The second stage of our oil-sealed vane pump compresses gas to atmosphere and needs its housing. Positions are from the shaft axis, right and up, seen from the end away from the motor.

Inside, an iron rotor 41.92 mm across and 11.94 mm long turns clockwise at 2,800 rpm. Allow 0.03 mm at each end, and 0.04 mm straight below the axis, where rotor and wall come closest. Two vanes slide 5 mm.

The motor-side plate delivers gas at −14, −26 and ballast air at 30, −7. Oil crosses from the far plate to the motor-side one at 28, 0, and a little must seal this stage. A valve spring, 3 mm inside and 3.6 mm outside, stands on the far face round that oil passage.

Exhaust leaves on the right at −18 up, under a reed held by an M3 screw at 7 up. M5 screws pass at ±29, ±26; 4 mm dowels enter at ±30, 14. Oil is near 70 °C. 1,500 a year.

Three things enter this stage, gas, ballast air and oil, and each gets a cut of its own in the motor-side face.

- **Gas:** a slot 6 mm wide and 4 mm deep, left of the closest point.
- **Ballast air:** a shallow slot, 4 x 0.5 mm, on the right. By the time a pocket reaches it, the following vane has closed off the inlet, so air can't run back to the first stage.
- **Oil:** a groove of 1.2 x 0.2 mm from the oil passage. Its 0.24 mm² against the passage's 3.1 mm² meters the flow. The passage is 2 mm wide, which leaves the valve spring metal to stand on.

The bore is 47 mm, centred 2.5 mm up: 23.5 − 2.5 − 20.96 = 0.04 mm at the closest point. Dowel holes of 4.1 mm let the fitter set that gap with a shim.

Cast iron expands with the iron rotor. The block is milled, then ground to 12 mm on both faces. A 5 mm exhaust port opens at mid-length.

CAD program (CadQuery, mm):

```python
"""Low vacuum stator."""

import math

import cadquery as cq

G_EIGHTH = 9.73
PITCH = {2: 0.4, 3: 0.5, 4: 0.7, 5: 0.8, 6: 1, 8: 1.25, G_EIGHTH: 0.907, 10: 1.5, 16: 1.5, 24: 1.5}
CLEAR = {3: 3.4, 4: 4.5, 5: 5.5, 6: 6.6}
TAPPED = {2: 3, 3: 5.5, 4: 10, 5: 13.5, 6: 14.5}  # depths of thread
BALLAST = (30, -7)
BORE_D = 47
THROW = 2.5
LOW_L = 12
BLOCK_W, BLOCK_H = 72, 66
STACK_SCREWS = [(x, y) for x in (-29, 29) for y in (-26, 26)]
DOWELS = [(-30, 14), (30, 14)]
DOWEL_HOLE = 4.1
TRANSFER = (14, -26)
THROAT = (9, -16)
PASSAGE = 6
PASSAGE_H = 4
GAS_D = 5
BLEED_H = 0.5
EXHAUST_Y = -18
EXHAUST_L = 29
REED_Y = 7
OIL_D = 2
GALLERY = (28, 0)
STAGE_FEED = (21, 9)
OIL_GROOVE = (1.2, 0.2)


def pump_block(length, dowel=DOWEL_HOLE):
    """The blank: four screws pass through it, and dowels enter its two dowel holes from both faces."""
    return (
        cq.Workplane("XY")
        .box(BLOCK_W, BLOCK_H, length, centered=(True, True, False))
        .edges("|Z")
        .fillet(6)
        .faces(">Z")
        .workplane(origin=(0, 0, length))
        .pushPoints(STACK_SCREWS)
        .hole(CLEAR[5])
        .pushPoints(DOWELS)
        .hole(dowel)
    )


def channel(a, b, width, z0, z1):
    dx, dy = b[0] - a[0], b[1] - a[1]
    return (
        cq.Workplane("XY", origin=(0, 0, z0))
        .center((a[0] + b[0]) / 2, (a[1] + b[1]) / 2)
        .slot2D(math.hypot(dx, dy) + width, width, math.degrees(math.atan2(dy, dx)))
        .extrude(z1 - z0)
    )


def side_hole(y, z, d, depth):
    return cq.Workplane("YZ", origin=(BLOCK_W / 2, y, z)).circle(d / 2).extrude(-depth)


def valve_seat(body, length):
    z = length / 2
    return (
        body.cut(side_hole(EXHAUST_Y, z, GAS_D, EXHAUST_L))
        .cut(side_hole(REED_Y, z, 3, TAPPED[3]))
        .cut(side_hole(REED_Y, z, 3 - PITCH[3], TAPPED[3] + 2 * PITCH[3]))
    )


stator = (
    pump_block(LOW_L)
    .pushPoints([(0, THROW)])
    .hole(BORE_D)
    .cut(channel((-THROAT[0], THROAT[1]), (-TRANSFER[0], TRANSFER[1]), PASSAGE, 0, PASSAGE_H))
    .cut(channel(BALLAST, (19, BALLAST[1]), 4, 0, BLEED_H))
    .pushPoints([GALLERY])
    .hole(OIL_D)
    .cut(channel(GALLERY, STAGE_FEED, OIL_GROOVE[0], 0, OIL_GROOVE[1]))  # meters the sealing oil
)

result = valve_seat(stator, LOW_L)
```
